Until a customer fits a thermometer, its pocket on the transformer's cover stands open to the sky. Give it a plug that keeps out rain and dirt, and that still comes out easily after years outdoors.

The pocket's mouth faces upward. It is a flat steel ring 27 mm in diameter with a G1/2 thread in its middle, usable for 15 mm from the face. Below that the hole stays wide for another 5 mm and then narrows to 11 mm.

The pocket is dry and separate from the oil, so the plug holds back no pressure. Someone should be able to remove it with a plain screwdriver. Temperatures run from -25 °C in winter to those of a cover over oil at 90 °C. Plan on 600 a year.

The risk here is a plug that rusts fast, since nothing else loads it. Brass does not rust in the steel thread, and C360 cuts quickly on a lathe, which suits 600 small round pieces a year. It is nickel plated.

The head is 27 mm in diameter, the same as the pocket's mouth, so it covers the whole face and leaves no ledge where water could stand. It is 6 mm high with a rounded upper edge. A slot 2 mm wide and 2.5 deep runs right across it for the screwdriver.

The threaded end is 11 mm long, so it stops 4 mm before the pocket's thread does and the head always lands first. A 3.5 mm relief under the head lets it sit flat on the face. That metal contact should keep rain out without a gasket that could perish; a spray test must show it.

The model, in CadQuery:

```python
"""Pocket plug."""

from math import copysign
import cadquery as cq

pocket_head = 27
pocket_plug_height = 6
pocket_thread = 20.955
pocket_pitch = 1.814
pocket_plug_length, plug_slot = 11, (2, 2.5)


def relief_width(pitch):
    return round(4 * pitch) / 2


def outside_thread(d, pitch, tip, shoulder):
    """Corners (r, z) of a thread from its chamfered tip to the relief at its shoulder."""
    depth, way = round(0.75 * pitch, 1), copysign(1, shoulder - tip)
    relief = shoulder - way * relief_width(pitch)
    return [(d / 2 - depth, tip), (d / 2, tip + way * depth), (d / 2, relief), (d / 2 - depth, relief), (d / 2 - depth, shoulder)]


head = pocket_head / 2
slot_width, slot_depth = plug_slot

plug = (
    cq.Workplane("XZ")
    .polyline([
        (0, -pocket_plug_length),
        *outside_thread(pocket_thread, pocket_pitch, -pocket_plug_length, 0),
        (head, 0),
        (head, pocket_plug_height),
        (0, pocket_plug_height),
    ])
    .close()
    .revolve(360, (0, 0, 0), (0, 1, 0))
    .faces(">Z").edges().fillet(1)
)

# screwdriver slot, right across the head
slot = (
    cq.Workplane("XY", origin=(0, 0, pocket_plug_height))
    .rect(pocket_head + 2, slot_width)
    .extrude(-slot_depth)
)

result = plug.cut(slot)
```
